- Carries the name and data of a deburring head that is rented out, so a fitter can identify it on the robot.
- It lies on a smooth anodised aluminium cylinder, 98 mm in diameter. The free band is 41 mm long, with no holes.
- It should be read from one side without turning the head: at most 80 degrees of the circumference, and at most 20 mm along the axis.
- It may stand out 1 mm at most.
- It carries no load, but is wiped with solvent, rubbed by gloves and splashed with oil.
- The cylinder holds air pressure, so nothing may be drilled into it.
- 300 a year, with data that can change from batch to batch.

With no holes allowed, the plate has to be glued, and its shape should spare the glue. A flat strip on this cylinder would stand off about 9 mm at its ends and keep trying to spring loose. So the plate is rolled to a 49 mm radius and lies without stress.

It is 0.5 mm 5052-H32 aluminium, which rolls without cracking and stands out half of what is allowed. At 62 mm round the curve it covers 72 degrees, and its 12 mm width leaves the band's edges free. The ends are full half circles, since a square corner is where a glove or cloth starts to lift a plate.

Laser cutting needs no die, so the outline and batch can change freely. Black anodising stands up to wiping with solvent.

The part in CadQuery (millimetres):

```python
"""Nameplate. Rolled about the y axis, with the middle of its glued face at the origin and its printed face toward -z."""

import math
import cadquery as cq

def sin(angle):
    return math.sin(math.radians(angle))


def cos(angle):
    return math.cos(math.radians(angle))


BODY_D = 98
LABEL_L = 62
LABEL_W = 12
LABEL_T = 0.5

radius, straight, end = BODY_D / 2, (LABEL_L - LABEL_W) / 2, LABEL_W / 2

def seen(x, y):
    return (radius + LABEL_T / 2) * math.sin(x / (radius + LABEL_T / 2)), y

outline = cq.Workplane("XY")
for side in (1, -1):
    outline = outline.spline(
        [seen(side * (straight + end * cos(a)), side * end * sin(a)) for a in range(-90, 91, 15)],
        tangents=[(side, 0), (-side, 0)],
    ).lineTo(*seen(-side * straight, side * end))

ring = (
    cq.Workplane("XZ")
    .center(0, radius)
    .circle(radius + LABEL_T)
    .circle(radius)
    .extrude(LABEL_W, both=True)
)

plate = outline.close().extrude(radius / 2, both=True).intersect(ring)

result = plate
```
